- Carries an electrical junction box, about 1 kg with its fittings, on the front wall of a tank at 100 °C.
- Datum: x from the tank's centre, heights above the shelf, distances out from the wall's face.
- The box has a flat back, 102 mm square, centred at x 126.5, height 185. Its M4 screws go in from the front at (100, 155), (142, 155) and (121, 196). Nobody can reach behind it with a spanner.
- The tank's M4 earth stud must come through the box's back at (147.5, 196).
- The tank's cover lifts straight up. Its skirt has a lip, at heights 215 to 221, that reaches 12 mm out from the wall and must pass behind the box.
- The wall is stainless steel and ends at x 159. Welding to it is allowed.
- 600 a year.

The box must stand off for two reasons: the cover's lip passes behind it, and the wall is hot. I put the mounting face 21.5 mm out, which leaves 9.5 mm to the lip and an air space behind the web.

A single bent arm would nod when someone pulls on a cable. So the strip is folded into a closed frame: a foot flat on the wall from height 128, an arm out, an upright web, and an arm back to the wall at 206. It is welded below and above. The upper arm's top is at 207, which is 8 mm under the lip.

The web takes three 5.4 mm holes for press-in M4 nuts, since the back can't be reached, and a 4 mm hole for the earth stud. The folds are far enough apart for the nuts to sit on flat metal. It is 72 mm wide, in 2 mm stainless 304, laser cut and folded, and welds to the tank without a change of alloy.

The part in FreeCAD (millimetres):

```python
"""Box hanger. x and z are as in the brief; y starts at the tank's centre, so the wall's face is at y = -139.5 and outward is -y."""

import math

import FreeCAD as App
import Part
from FreeCAD import Vector

T = 2
BEND_R = 2
CLINCH = {3: (4.2, 6.3, 1.5), 4: (5.4, 7.9, 2)}  # shank, body, height
TANK_D = 279
FRONT_Y = -TANK_D / 2
JBOX_AT = (126.5, 185)
JBOX_OFF = 21.5
HANGER_X, HANGER_W, HANGER_ZS, HANGER_NOTCH = 121, 72, (128, 146, 206), 12
HANGER_SCREWS, TANK_EARTH = [(-26.5, -30), (15.5, -30), (-5.5, 11)], (21, 11)

MID_R = BEND_R + T / 2
OUTER_R = BEND_R + T
JBOX = Vector(JBOX_AT[0], FRONT_Y - JBOX_OFF, JBOX_AT[1])


def pierce(d, places, t):
    """Holes through one wall at each place."""
    depth = t + 0.5
    return [
        Part.makeCylinder(d / 2, 2 * depth, JBOX + Vector(x, -depth, z), Vector(0, 1, 0))
        for x, z in places
    ]


def bend(centre, r, start, end):
    """Arc in the YZ plane, its angles in degrees from +y towards +z."""
    points = []
    for angle in (start, (start + end) / 2, end):
        a = math.radians(angle)
        points.append(centre + Vector(0, r * math.cos(a), r * math.sin(a)))
    return Part.Arc(*points).toShape()


def line(a, b):
    """Straight edge between two points."""
    return Part.LineSegment(a, b).toShape()


low, web, high = HANGER_ZS
near, far = FRONT_Y - T / 2, FRONT_Y - JBOX_OFF + T / 2
half = T / 2
left = HANGER_X - HANGER_W / 2

# bend centres
wall_bend = Vector(left, near - half - BEND_R, web - half - BEND_R)
web_bend = Vector(left, far + half + BEND_R, web + half + BEND_R)
top_bend = Vector(left, far + half + BEND_R, high - half - BEND_R)

# the profile's corners and bends, in order
foot_back = Vector(left, near + half, low)
foot_front = Vector(left, near - half, low)
tip_under = Vector(left, FRONT_Y, high - half)
tip_over = Vector(left, FRONT_Y, high + half)
inside = [
    bend(wall_bend, OUTER_R, 0, 90),
    bend(web_bend, BEND_R, 270, 180),
    bend(top_bend, BEND_R, 180, 90),
]
outside = [
    bend(top_bend, OUTER_R, 90, 180),
    bend(web_bend, OUTER_R, 180, 270),
    bend(wall_bend, BEND_R, 90, 0),
]

# each side of the sheet, then the end across its thickness
edges = []
for first, arcs, last, across in (
    (foot_back, inside, tip_under, tip_over),
    (tip_over, outside, foot_front, foot_back),
):
    at = first
    for arc in arcs:
        edges += [line(at, arc.valueAt(arc.FirstParameter)), arc]
        at = arc.valueAt(arc.LastParameter)
    edges += [line(at, last), line(last, across)]

profile = Part.Face(Part.Wire(edges))
hanger = profile.extrude(Vector(HANGER_W, 0, 0))

notch = Part.makeBox(
    2 * HANGER_NOTCH,
    2 * JBOX_OFF,
    2 * (MID_R + T),
    Vector(left - HANGER_NOTCH, far - JBOX_OFF, high - MID_R - T),
)
hanger = hanger.cut(notch)  # the upper arm is the narrower
hanger = hanger.cut(pierce(4, [TANK_EARTH], T))
hanger = hanger.cut(pierce(CLINCH[4][0], HANGER_SCREWS, T))

result = hanger
Part.show(result)
```
